Two stiffeners keep an aircraft's belly hatch, a 144 × 440 mm sheet 1.5 mm thick, from bulging under 30 N of air suction. The hatch hangs by four screws 410 mm apart lengthwise. Measure aft from the front edge of the opening above it, which is 380 mm long and 124 mm wide; the stiffeners must enter it freely whenever the hatch is fitted. A camera window with an 82 mm round flange is bonded to the hatch on the centreline at 63 mm, and the camera's body hangs about 40 mm above the hatch there; its lens, 58 mm round, reaches down to just above the window. The hatch's inside is bowed by about 4 mm along its length, 3 mm over the length of the opening. Fuel and oil vapour are present. The yearly number is 120.

Suction loads each stiffener with about 15 N over the 410 mm between screws, 0.8 N·m at the middle. A strip of 4 mm plywood standing on edge, 16 mm high, has a modulus of 170 mm³, so the stress is under 5 MPa. Stiffness decides the height: the strip bends by about 1 mm, and less once the bonded hatch works with it.

Each rib stands 45 mm from the centreline. Its inner face then clears the window's flange by 2 mm, and its outer face clears the side of the opening by 15 mm. It is 372 mm long, 4 mm short of the opening at each end, and stays well below the camera's body. The lens comes down between the two ribs, 14 mm clear of each.

The bonded edge follows the bow of the hatch. Over the last 50 mm at each end the rib tapers to about 4 mm, because there is little bending there and a low end finds its way into the opening. Laser cutting gives the curve at no extra cost; varnish keeps out vapour and damp.

CAD program (build123d, mm):

```python
"""Payload hatch rib.

The hull's x runs across from the centreline, y aft from the spinner's tip and z up from the propeller's axis;
the front edge of the opening is at y = 955. The finished rib lies flat: its x is the hull's y, and its y the hull's z.
"""

import math
from bisect import bisect
from collections import namedtuple
from functools import cache
from build123d import *

THIN = 4
Layup = namedtuple("Layup", "thickness outside inside core")
SHELL_LAYUP = Layup(1.5, "carbon twill 200 g/m2", "carbon 160 g/m2 at 45 degrees", 1)  # the fuselage's; the hatch is as thick, but of glass cloth
SHELL = SHELL_LAYUP.thickness
RIDGE = 2  # degrees by which deck and belly fall from the seam: the draft
BILGE = 4.5  # fullness of the lower corners
HULL = ((96, 87, -44, 45, 4.5), (114, 97, -55, 53, 4.5), (140, 103, -68, 62, 4.5), (200, 110, -94, 81, 4.5),
        (312, 121, -122, 106, 4.5), (420, 129, -129, 126, 5), (590, 135, -134, 157, 5.5), (700, 135, -137, 173, 7),
        (800, 135, -139, 179, 7.5), (920, 135, -142, 174, 7.5), (1060, 135, -144, 161, 7), (1230, 134, -146, 149, 6),
        (1400, 130, -140, 135, 5.5), (1600, 118, -100, 114, 5), (1800, 101, -52, 87, 4.5), (1930, 86, -22, 65, 4.5),
        (1970, 75, -11, 56, 4.5), (2000, 50, 4, 41, 4.5))
Cut = namedtuple("Cut", "half y0 y1 corner")
BELLY_WAY = Cut(62, 955, 1335, 8)
HATCH_RIB_X, HATCH_RIB_H = 45, 16


def tan(angle):
    return math.tan(math.radians(angle))


def steps(a, b, count):
    return [a + (b - a) * k / count for k in range(count + 1)]


def plate(sketch, thickness):
    with BuildPart() as part:
        extrude(sketch, thickness / 2, both=True)
    return part.part


@cache
def hull_row(y):
    """Half width, belly, deck and fullness at y, on curves that never overshoot the rows."""
    k = min(max(bisect([r[0] for r in HULL], y) - 1, 0), len(HULL) - 2)

    def slope(j, i):
        p, q = ((HULL[n + 1][i] - HULL[n][i]) / (HULL[n + 1][0] - HULL[n][0]) for n in (max(j - 1, 0), min(j, len(HULL) - 2)))
        return 2 * p * q / (p + q) if p * q > 0 else 0

    h = HULL[k + 1][0] - HULL[k][0]
    t = (y - HULL[k][0]) / h
    return [(1 - t) ** 2 * ((1 + 2 * t) * HULL[k][i] + t * h * slope(k, i))
            + t * t * ((3 - 2 * t) * HULL[k + 1][i] + (t - 1) * h * slope(k + 1, i)) for i in range(1, 5)]


def hull_z(x, y, side=1, depth=0):
    """Height of the deck (side 1) or the belly (-1)."""
    half, low, high, full = hull_row(y)
    power = full if side > 0 else BILGE
    z = (low + high) / 2 + side * (1 - abs(x / half) ** power) ** (1 / power) * ((high - low) / 2 - abs(x) * tan(RIDGE))
    return z - depth / deck_normal(x, y, side).Z if depth else z


def deck_normal(x, y, side):
    along_x, along_y = (hull_z(x + dx, y + dy, side) - hull_z(x - dx, y - dy, side) for dx, dy in ((0.5, 0), (0, 0.5)))
    return Vector(-along_x, -along_y, 1).normalized() * side


def hatch_rib(y0, y1, side, *free_edge):
    """Follows the inside of a hatch from y0 to y1; the corners of its free edge are given as y and depth under the skin."""
    def at(y, depth):
        return y, hull_z(HATCH_RIB_X + THIN / 2, y, side, depth)

    bonded = [at(y, SHELL + 0.1) for y in steps(y0, y1, 14)]
    with BuildSketch() as sketch:
        with BuildLine():
            Spline(*bonded)
            Polyline(bonded[0], *(at(*corner) for corner in free_edge), bonded[-1])
        make_face()
    return sketch.sketch


way = BELLY_WAY
side = -1

y0, y1, deep = way.y0 + 4, way.y1 - 4, SHELL + HATCH_RIB_H

result = plate(hatch_rib(y0, y1, side, (y0, 6), *((y, deep) for y in steps(y0 + 50, y1 - 50, 3)), (y1, 6)), THIN)
```
